A stop dog, 25 mm thick with a 40.5 mm hole, has to swing freely on a steel block while an M20 screw stays fully tight. The part between them is wanted.
- Datum: the block's flat top face; the screw stands square to it.
- The dog lies on that face and turns about 22 degrees each way.
- On top comes a washer, 60 outside, 21 bore, 4 thick, under the screw's head.
- The screw is class 12.9 and clamps with about 200 kN.
- In a crash the dog pushes sideways with about 96 kN.
- Indoors, with plastic dust; no regular greasing.
- 1,500 a year.

The part is a plain sleeve that takes the screw's clamping force past the dog. It is 26.5 long against the dog's 25, so about 1.5 mm of play remains under the washer and a little dust does not jam the swing. Its outside is 40, half a millimetre under the hole, and its bore of 21 passes the M20 screw.

The wall is loaded by the screw. The ring's area is π/4 x (40² − 21²) = 910 mm², so 200 kN presses it with 220 MPa. Mild steel would be almost at its yield of 235 MPa, hence 42CrMo4. The crash load of 96 kN over 40 x 25 mm is another 96 MPa of bearing pressure.

It is turned from bar, tumbled to take off the sharp edges, and blackened.

The model, in CadQuery:

```python
"""Dog sleeve."""

import cadquery as cq

DOG_SLEEVE = (40, 21, 0, 26.5)


def make_round(outside, bore, start, end):
    """A plain ring about the z axis, from start to end."""
    return (
        cq.Workplane("XY")
        .workplane(offset=start)
        .circle(outside / 2)
        .circle(bore / 2)
        .extrude(end - start)
    )


result = make_round(*DOG_SLEEVE)
```
